A servo motor's stator is a pack of identical sheets, 52 mm long, with a coil round each of twelve teeth. Design the sheet.

- The pack is shrunk into an aluminium housing with an 80 mm bore, and should still grip at 100 °C.
- Inside it turns an eight-pole rotor, 45.5 mm over its band, at up to 3000 rpm.
- Each coil has 58 turns of 0.6 mm wire. It is wound in place by a needle that needs a free lane of 2.1 mm through the slot's mouth.
- Insulation 0.25 mm thick lines each slot and wraps the tooth tips.
- A key 4 mm wide enters the rim behind one tooth. Its foot lies 38.4 mm from the axis, and it takes 7.1 N m at peak.
- The sheets must hold together as a pack before winding.
- 2,080,000 sheets a year.

At 3000 rpm eight poles give a field of 200 Hz, so the pack is made of 0.5 mm electrical steel. With two million sheets a year a progressive die pays. It also stacks them: six half-sheared pegs, 1.5 mm across, press into the pits of the next sheet, so no weld or glue is needed. The pegs sit behind teeth, where the iron is widest.

The teeth are 6.5 mm wide with parallel flanks. Their flux splits both ways into the yoke, but not always evenly: with eight poles and twelve teeth, neighbouring teeth are 120° apart electrically, and the yoke carries up to 1/√3, or 0.58, of a tooth's peak flux. To run no denser than the teeth it would need 3.75 mm. It has 3.5, so it runs about 7% denser: 1.6 T when the teeth reach 1.5 T. The steel carries that, but with little left before it saturates. The slot's mouth is 2.6 mm; two layers of insulation leave the needle its 2.1 mm.

The bore is 47 mm, 0.75 mm clear of the rotor's band. The rim is 80.09 mm, of which about 0.02 mm of grip remains at 100 °C. The key's notch is 4.04 mm wide and lies behind a tooth, so it doesn't narrow the yoke over a slot. But it leaves only 2.75 mm of iron to the slot's corner on each side, and the yoke's flux must pass there: 3.75 / 2.75 × 1.5 T is about 2.0 T, so the steel saturates at these two necks. They are short, so the loss should be small, but it is still to be measured: drive a first motor and compare the voltage of this tooth's coil with the others'. If it is clearly lower, the yoke must grow inward behind this tooth's corners, at the cost of some room for wire.

The part in CadQuery (millimetres):

```python
"""Stator sheet."""

import math
import cadquery as cq

BODY = 85
SHEET_T = 0.5
PEG_D = 1.5
PEG_H = 0.3
PEG_FIT = 0.02
STATOR_D, STATOR_BORE, STATOR_FIT, STATOR_PEG_PCD = 80, 47, 0.09, 75
STATOR_KEY_W = 4
STATOR_KEY_PLAY = 0.04
STATOR_KEY_FOOT = BODY / 2 - 0.1 - STATOR_KEY_W
SLOTS, TOOTH_W, SLOT_GAP, TIP_AT, FLANK_AT, YOKE_R = 12, 6.5, 2.6, 24.4, 24.8, 36.5


def polar(r, degrees):
    return r * math.cos(math.radians(degrees)), r * math.sin(math.radians(degrees))


def turned(point, degrees):
    c, s = polar(1, degrees)
    return point[0] * c - point[1] * s, point[0] * s + point[1] * c


SLOT_HALF = 180 / SLOTS


def slot_cutter():
    """One slot, centred on +x between two teeth; it runs out into the bore."""
    flank = TOOTH_W / 2
    lip = [(r, -SLOT_GAP / 2) for r in (STATOR_BORE / 2 - 1.5, TIP_AT)]
    tip = turned((FLANK_AT, flank), -SLOT_HALF)
    root = turned((math.sqrt(YOKE_R ** 2 - flank ** 2), flank), -SLOT_HALF)
    half = [*lip, tip, root]
    other = [(x, -y) for x, y in half[::-1]]
    body = cq.Workplane("XY").polyline([*half, (YOKE_R, 0), *other]).close().extrude(SHEET_T)
    for (x, y), radius in ((tip, 0.4), (root, 0.5)):
        for side in (y, -y):
            corner = cq.selectors.NearestToPointSelector((x, side, SHEET_T / 2))
            body = body.edges(corner).fillet(radius)
    return body


def key_notch():
    """In the rim, behind the top tooth."""
    width, out = STATOR_KEY_W + STATOR_KEY_PLAY, STATOR_D / 2 + 0.5
    return (
        cq.Workplane("XY")
        .box(width, out - STATOR_KEY_FOOT, SHEET_T, centered=(True, False, False))
        .edges("|Z and <Y")
        .fillet(0.25)
        .translate((0, STATOR_KEY_FOOT, 0))
    )


slot = slot_cutter().val()
slots = (
    cq.Workplane("XY")
    .polarArray(0, SLOT_HALF, 360, SLOTS)
    .eachpoint(lambda loc: slot.moved(loc))
)

sheet = (
    cq.Workplane("XY")
    .circle((STATOR_D + STATOR_FIT) / 2)
    .circle(STATOR_BORE / 2)
    .extrude(SHEET_T)
    .cut(key_notch())
    .cut(slots)
)

result = (
    sheet
    .polarArray(STATOR_PEG_PCD / 2, 0, 360, 6)
    .circle((PEG_D + PEG_FIT) / 2)
    .extrude(SHEET_T + PEG_H)
    .polarArray(STATOR_PEG_PCD / 2, 0, 360, 6)
    .circle(PEG_D / 2)
    .cutBlind(PEG_H)
)
```
